The first stage of a planetary gearhead needs its fixed ring, screwed into an aluminium housing. Heights in mm from the seat in that housing.

- Three planets, 34 teeth, module 0.9, helix 12° left-hand, centres at radius 30.36, teeth from 0.5 to 20.5.
- A planet carrier of diameter 89 turns inside the ring.
- Housing: 116 H6 bore, 8 deep; eight M4 threads on a 106 circle from 22.5°; one 4 mm dowel, 10 proud, on the same circle at 0°.
- Another part turns at 26, so ring and fastenings must end below that.
- Torque on the teeth 156 N m, reversing, in oil up to 90 °C.
- Low backlash: the ring must run true to its seat.
- Internal teeth can be neither nitrided nor ground at the maker. Yearly need: 800.

From the planets' centres the pitch diameter is 2 x 30.36 + 31.28 = 92.0 mm: 100 teeth, left-hand like the planets. The tips stand at 90.2 mm, which clears the 89 mm carrier by 0.6 mm all round.

The ring is turned from tempered 42CrMo4 tube and its teeth are shaped right through. It is never hardened afterwards, so it stays round. Roots carry a radius of 0.32 mm for the reversing load.

Its outside is ground true to the teeth, 0.015 mm larger than the bore, and the screws draw it home. That fit centres the ring only while cool: from 20 to 90 °C the aluminium bore grows 116 x 70 x 0.0000115 = 0.09 mm more than the steel ring, which leaves the ring about 0.08 mm loose. Friction under the screws alone then keeps it central. At 20 mm thick it leaves 6 mm above for the screw heads.

The eight M4 screws carry the torque by friction. The dowel only sets the angle, so its socket has 0.2 mm of play. That socket is blind, 11 mm deep, so a loose dowel cannot wander into the gears.

The model, in build123d:

```python
"""Input ring gear. It is built with its seat at z = 0; Z_LEDGE and the stage's z count from the motor face, 67 mm below that seat."""

import math
from collections import namedtuple
from build123d import *

Corner = namedtuple("Corner", "d z chamfer radius", defaults=(0, 0))  # a corner of a turned outline
Drilled = namedtuple("Drilled", "d depth drill reach pitch sink", defaults=(0, 0))  # a hole tapped (pitch) or reamed to depth in a drilled one; sink: its countersink
Gear = namedtuple("Gear", "module teeth helix thinned")  # helix: + is right-handed; thinned: mm off each tooth
Stage = namedtuple("Stage", "sun planet ring count z width lead_in bore cages window tail nose")  # tail, nose: the pin's lengths in the two cheeks
Z_LEDGE = 67  # seat of the input ring gear
EDGE = 0.5  # usual edge break
PILOT_FIT = 0.015  # interference of the short pilot as drawn; H6/m5 gives 0.01 on average: the screws draw it home
DOWEL_PLAY = 0.2
CENTRING = 0.2  # clearance of a washer or thrust cage on what centres it
DRILL_POINT = 140
HELIX, PRESSURE_ANGLE = 12, 20
INPUT_BACKLASH = 0.008
ROOT_RADIUS = 0.35  # at the roots of the ring's teeth, as a share of the module
WASHER_D = 29
WINDOW_CORNER = 4.2
BED_W = WASHER_D + CENTRING + 2 * WINDOW_CORNER
INPUT = Stage(Gear(0.9, 32, HELIX, 0), Gear(0.9, 34, -HELIX, INPUT_BACKLASH), Gear(0.9, 100, -HELIX, 0), count=3,
              z=67.5, width=20, lead_in=0.7, bore=24, cages=1, window=BED_W, tail=5.5, nose=5.4)


def pitch_d(gear):
    return gear.module * gear.teeth / math.cos(math.radians(gear.helix))


def tip_d(gear, inside=False):
    return pitch_d(gear) + (-2 if inside else 2) * gear.module


def twist(gear, rise):
    """Degrees by which the teeth wind over that height."""
    return math.degrees(2 * rise * math.tan(math.radians(gear.helix)) / pitch_d(gear))


def circle(diameter, count, start=0):
    """Evenly spaced points on a pitch circle."""
    return [tuple(Vector(diameter / 2, 0).rotate(Axis.Z, start + 360 * k / count))[:2] for k in range(count)]


INPUT_DOWEL = (4, 16)
CLEARANCE = {4: 4.5, 5: 5.5, 6: 6.6, 8: 9}  # ISO 273, medium
INPUT_RING_D = 116
INPUT_RING_T = 20
INPUT_RING_CIRCLE = 106
INPUT_RING_SCREWS, INPUT_RING_DOWELS = circle(INPUT_RING_CIRCLE, 8, 22.5), circle(INPUT_RING_CIRCLE, 1)
INPUT_DOWEL_SOCKET = Drilled(INPUT_DOWEL[0] + DOWEL_PLAY, 11, INPUT_DOWEL[0] + DOWEL_PLAY, 11, sink=5)  # blind, so that the dowel can't wander into the gears
INPUT_RING_OUTSIDE = [Corner(INPUT_RING_D + PILOT_FIT, Z_LEDGE, 1), Corner(INPUT_RING_D + PILOT_FIT, Z_LEDGE + INPUT_RING_T, EDGE)]
INPUT_RING_BORE = [Corner(tip_d(INPUT.ring, True), Z_LEDGE), Corner(tip_d(INPUT.ring, True), Z_LEDGE + INPUT_RING_T, INPUT.lead_in)]
HANGING = (Align.CENTER, Align.CENTER, Align.MAX)


def section(outside, bore=None, foot=0):
    """Half the section of a turned piece, with its lower face at z = foot."""
    base = outside[0].z - foot
    corners = outside + (bore or [Corner(0, outside[0].z), Corner(0, outside[-1].z)])[::-1]
    with BuildSketch(Plane.XZ) as sketch:
        with BuildLine():
            Polyline(*[(c.d / 2, c.z - base) for c in corners], close=True)
        make_face()
        for c in corners:
            vertex = sketch.vertices().sort_by_distance((c.d / 2, c.z - base, 0))[0]
            if c.chamfer:
                chamfer(vertex, c.chamfer)
            elif c.radius:
                fillet(vertex, c.radius)
    return sketch.sketch


def cutter(hole):
    """What a blind hole takes away, with its mouth at z = 0 and its drill point below."""
    point = hole.drill / 2 / math.tan(math.radians(DRILL_POINT / 2))
    with BuildPart() as tool:
        Cylinder(hole.d / 2, hole.depth, align=HANGING)
        Cylinder(hole.drill / 2, hole.reach, align=HANGING)
        with Locations((0, 0, -hole.reach)):
            Cone(0, hole.drill / 2, point, align=HANGING)
        if hole.sink:
            Cone(0, hole.sink / 2, hole.sink / 2, align=HANGING)
    return tool.part


def flank(gear, inside=False):
    """Radius and half angle along the involute of one tooth; for an internal gear, of one gap."""
    radius = pitch_d(gear) / 2
    pressure = math.atan(math.tan(math.radians(PRESSURE_ANGLE)) / math.cos(math.radians(gear.helix)))
    base = radius * math.cos(pressure)
    half = math.pi / 2 / gear.teeth + (1 if inside else -1) * gear.thinned / 2 / radius + math.tan(pressure) - pressure
    low, high = max(base, radius - 1.25 * gear.module), radius + 1.25 * gear.module
    rolls = [math.sqrt((r / base) ** 2 - 1) for r in (low, high)]
    rolls = [rolls[0] + (rolls[1] - rolls[0]) * k / 5 for k in range(6)]
    return [(base * math.hypot(1, t), math.degrees(half - t + math.atan(t))) for t in rolls]


def teeth(gear, z, height, inside=False, turned=0):
    """A toothed prism from z upward, wound to the helix, with a tooth on +x before it is turned. Its tips stand over the blank."""
    side, step = flank(gear, inside), 360 / gear.teeth
    root = pitch_d(gear) / 2 - 1.25 * gear.module
    at = lambda r, angle: Vector(r, 0, z).rotate(Axis.Z, angle + turned)
    with BuildLine() as tooth:
        rising = Spline(*[at(r, -angle) for r, angle in side])
        falling = Spline(*[at(r, angle) for r, angle in side[::-1]])
        Line(rising @ 1, falling @ 0)
        if inside:
            fillet(tooth.vertices().sort_by_distance((0, 0, z))[-2:], ROOT_RADIUS * gear.module)
        foot = [at(root, side[0][1]), at(root, step - side[0][1])] if side[0][0] > root + 0.01 else []
        Polyline(falling @ 1, *foot, at(side[0][0], step - side[0][1]))
    outline = Face(Wire([edge.rotate(Axis.Z, k * step) for k in range(gear.teeth) for edge in tooth.edges()]))
    return Solid.extrude_linear_with_rotation(outline, (0, 0, z), (0, 0, height), twist(gear, height))


def gap_angle(stage, z):
    """Where a gap of the ring lies at that height, so that a tooth stands behind the first planet."""
    return 180 / stage.ring.teeth + twist(stage.ring, z - stage.z)


def mouths(points, z, down=False):
    """Places of holes in a face that looks up or down."""
    return [Location((x, y, z), (180 * down, 0, 0)) for x, y in points]


# The teeth are cut in the tempered steel and never quenched, so they stay true and tough; the outside is ground after them
with BuildPart() as ring:
    revolve(section(INPUT_RING_OUTSIDE, INPUT_RING_BORE), Axis.Z)
    with Locations(*INPUT_RING_SCREWS):
        Hole(CLEARANCE[4] / 2)
    with Locations(*mouths(INPUT_RING_DOWELS, 0, down=True)):
        add(cutter(INPUT_DOWEL_SOCKET), mode=Mode.SUBTRACT)
    add(teeth(INPUT.ring, -1, INPUT_RING_T + 2, True, gap_angle(INPUT, Z_LEDGE - 1)), mode=Mode.SUBTRACT)

result = ring.part
```
